A slide bearing for the touch bumper of a delivery robot.

- Two steel bolts, 10 mm in diameter and 70 mm apart on a level line, slide through it by 12 mm. Datum: midway between them, on the outer face of the flange that holds the bearing.
- The flange is 4 mm steel with two round-ended openings, 16.6 wide and 14.6 high, at ±35 mm, and an M3 thread midway between them.
- A second flange with the same openings and thread stands behind; their outer faces are 74 mm apart and each carries one of these.
- Hit on a corner, the bumper must skew by at least 1.3 degrees, but it must not sag noticeably.
- A 40 N push acts 32 mm below the bolts and must not jam them. No grease.
- Springs 14 mm across, or bolt heads 16 mm across, press on the outer face round each bolt with up to 24 N.
- Room on the flange: 105 × 32 mm, and 5 mm outward, or 11 mm midway between the bolts.
- Dust and floor water; 6,000 a year.

Dry sliding on steel points to acetal, with a friction of about 0.2. The bores are narrowest at their inner ends, so tilted bolts bear there, 66 mm apart. Pushed 32 mm off line, they would jam only at 66 / (2 × 32) = 1.0.

Each bore is a slot 12.3 wide and 10.3 high at its inner end, and 0.16 mm larger both ways at the outer face, as draft. The 0.3 mm of height limits the sag. The sideways play, 2.46 mm at the outermost faces, which are 80 mm apart, lets the bumper skew by 1.8 degrees.

Both bores belong to one moulding: a plate 100 × 24 × 3 mm with two collars that pass through the flange. The plate holds their spacing and gives springs and bolt heads a plastic seat. The collars have 2 mm walls, are 4 mm long like the flange is thick, and taper by 0.2 mm so that they enter easily. One M3 screw through a 3.4 mm hole in the middle holds it.

The model, in FreeCAD:

```python
"""Guide liner."""

import math
import FreeCAD as App
import Part
from FreeCAD import Vector

SIDES = (1, -1)  # the robot's left (+X), then its right
HEAVY = 4
GUIDE_X = 35
GUIDE_SLOT = (12.3, 10.3)
LINER, LINER_WALL = (100, 24, 3), 2


def rounded(w, h, r, u=0, z=0):
    corners = []
    for i, (a, b) in enumerate(((-1, -1), (1, -1), (1, 1), (-1, 1))):
        c = Vector(u + a * (w / 2 - r), b * (h / 2 - r), z)
        angles = [math.radians(180 + 90 * i + turn) for turn in (0, 45, 90)]
        corners.append([c + Vector(r * math.cos(t), r * math.sin(t), 0) for t in angles])
    edges = []
    for (start, middle, end), following in zip(corners, corners[1:] + corners[:1]):
        edges.append(Part.Arc(start, middle, end).toShape())
        edges.append(Part.LineSegment(end, following[0]).toShape())
    return Part.Wire(edges)


def funnel(first, second):
    """A drafted prism from one outline to another."""
    return Part.makeLoft([first, second], True, True)


def guide_slots(wall, z):
    """The two slots that the guide bolts slide in, grown by a wall."""
    w, h = (size + 2 * wall for size in GUIDE_SLOT)
    return [rounded(w, h, h / 2 - 0.15, s * GUIDE_X, z) for s in SIDES]


def liner_body():
    plate = Part.Face(rounded(LINER[0], LINER[1], 4)).extrude(Vector(0, 0, LINER[2]))
    tips, roots = guide_slots(LINER_WALL - 0.1, -HEAVY), guide_slots(LINER_WALL, 0)
    return plate.multiFuse([funnel(tip, root) for tip, root in zip(tips, roots)]).removeSplitter()


def liner_holes():
    slots = zip(guide_slots(0, -HEAVY), guide_slots(0.08, LINER[2]))
    return [funnel(narrow, wide) for narrow, wide in slots] + [Part.makeCylinder(3.4 / 2, LINER[2])]


part = liner_body()
for hole in liner_holes():
    part = part.cut(hole)

result = part.removeSplitter()
Part.show(result)
```
